Two motors rise through windows in the deck of a robot's arm, and the gaps round them must be closed against dust and fingers, with 200 V wiring below. From the elbow axis, with x along the arm, an 80 mm square motor stands at 0 in a window from x = −42 to 62, 84 wide, and a 60 mm square one at x = 130 in a window from 88 to 165, 66 wide; at the deck their corners are notched square for the screws, to 25.6 mm from the centre lines of the first and 19.3 mm from those of the second, with the notches' inner corners rounded to 6.2 and 5.45 mm; each has a cable hood, 24 wide and 9 long, facing the other motor, from which its leads run down through the window. M4 threads lie at x = 0 and 130, y = ±55, a raised pad begins at x = 182, and a grease outlet at x = 52, y = 0 must be reached without removing a motor; 200 robots a year.

A one-piece plate would have to be lifted over both motors to reach the grease outlet. I split it along the centre line into two halves that draw off sideways after two screws each. The joint between them is 0.5 mm.

Both halves are the same blank, one turned over, so there is one drawing and 400 pieces a year. It is laser-cut from 1.5 mm aluminium, brushed and powder coated. The screw holes are left bare on both faces, because either may be on top, and toothed screws earth the plate there.

The pair covers x = −54 to 178 and 124 mm of width, which overlaps the windows by at least 12 mm and ends short of the pad. The openings clear the motors' sides by 2 mm and run straight across their notched corners, where up to 10.7 mm stays open at the larger motor and 7.9 mm at the smaller. A notch under each hood, open to 11 mm from the motor's face, lets the leads through. Alone, the plate would keep out a 12 mm test finger but not dust, so each half carries a sheet of 3 mm closed-cell silicone foam, glued to its upper face after coating. The sheet runs from x = −52 to 176 and ends 49 mm from the centre line, 2 mm clear of the screws' 8 mm washers. It is cut to press 1 mm against the larger motor and 2 mm against the smaller, which shifts a little when its belt is tensioned, corners included, and to reach 0.5 mm past the centre line, so that the two sheets press together over the joint. Holes of 4 mm at x = 45 and 93, 4 mm from the centre line, close round the 5 mm leads, and a slit from that edge to each hole lets the half still draw off. The blanks stay alike, and so do the sheets, but 200 a year get their foam on one face and 200 on the other.

CAD program (build123d, mm):

```python
"""Motor collar. One half; the other is the same, turned over. They draw off sideways, which opens the elbow's grease outlet."""

import math
from collections import namedtuple
from build123d import *

LINK = 600
CLEAR = {3: 3.4, 4: 4.5, 5: 5.5, 6: 6.6, 8: 9, 10: 11, 12: 13.5}
CAP_HEAD = {3: (5.5, 2.5), 4: (7, 3), 5: (8.5, 4), 6: (10, 5), 8: (13, 6), 10: (16, 8), 12: (18, 10)}  # head, key
SHEET_BREAK = 0.25
SKIN = 1.5
Servo = namedtuple("Servo", "frame flange stack brake cap pilot pcd m shaft reach")
ELBOW_MOTOR = Servo(80, 8, 147, 0, 16, 70, 90, 6, 19, 35)
ROLL_MOTOR = Servo(60, 7, 68, 0, 60, 50, 70, 5, 14, 30)
HOOD = (9, 24, 14)
COLLAR_X, COLLAR_HALF, COLLAR_SCREW_Y, COLLAR_GAP = (-54, 178), 62, 55, 2  # two halves close the windows round their motors
BELT_PITCH = 5
ROLL_TEETH = 32
ROLL_BELT = 220
ROLL_X = LINK - (ROLL_BELT - ROLL_TEETH) * BELT_PITCH / 2
SEAM = 0.5
UP = (Align.CENTER, Align.CENTER, Align.MIN)
AXIS = [(0, 0)]


def polar(r, angle):
    return r * math.cos(math.radians(angle)), r * math.sin(math.radians(angle))


def corners(length, width, x=0, y=0):
    return [(x + i * length / 2, y + j * width / 2) for i, j in ((1, 1), (-1, 1), (-1, -1), (1, -1))]


def on_top(points, z):
    return [Pos(x, y, z) for x, y in points]


COLLAR_SCREWS = corners(ROLL_X, 2 * COLLAR_SCREW_Y, ROLL_X / 2)


def boss(d, z0, z1, points=AXIS, mode=Mode.ADD):
    with Locations(*on_top(points, min(z0, z1))):
        Cylinder(d / 2, abs(z1 - z0), align=UP, mode=mode)


def bore(d, z0, z1, points=AXIS):
    boss(d, z0, z1, points, Mode.SUBTRACT)


def block(x0, x1, half, z0, z1, radius, taper=0, mode=Mode.ADD):
    with BuildSketch(Plane.XY.offset(z0)) as plan:
        with Locations(((x0 + x1) / 2, 0)):
            RectangleRounded(x1 - x0, 2 * half, radius)
    extrude(plan.sketch, z1 - z0, taper=taper, mode=mode)


def brushed(*faces):
    """Breaks the edge round these faces of a sheet."""
    chamfer(list(dict.fromkeys(edge for face in faces for edge in face.outer_wire().edges())), SHEET_BREAK)


def motor_opening(motor):
    """An octagon, notched at +x for the leads and their hood."""
    a, b, notch = motor.frame / 2 + COLLAR_GAP, round(motor_flat(motor)) + COLLAR_GAP, HOOD[1] / 2 + 1
    half = [(a + HOOD[0], notch), (a, notch), (a, b), (b, a), (-b, a), (-a, b)]
    with BuildSketch(mode=Mode.PRIVATE) as opening:
        Polygon(*half, *[(x, -y) for x, y in half[::-1]], align=None)
        fillet(opening.vertices(), 1)
    return opening.sketch


def motor_flat(motor):
    return polar(motor.pcd / 2, 45)[0] - CAP_HEAD[motor.m][0] / 2 - 1.2


# The plate alone; its foam seal is a sheet of its own, glued on after coating to the face that will lie on top
with BuildPart() as collar:
    block(*COLLAR_X, COLLAR_HALF, 0, SKIN, 16)
    for place, motor in ((Location(), ELBOW_MOTOR), (Pos(ROLL_X, 0) * Rot(0, 0, 180), ROLL_MOTOR)):
        extrude(place * motor_opening(motor), SKIN, dir=(0, 0, 1), mode=Mode.SUBTRACT)
    bore(CLEAR[4], 0, SKIN, COLLAR_SCREWS)
    split(bisect_by=Plane.XZ.offset(-SEAM / 2), keep=Keep.BOTTOM)
    brushed(*collar.faces().filter_by(Plane.XY))

result = collar.part
```
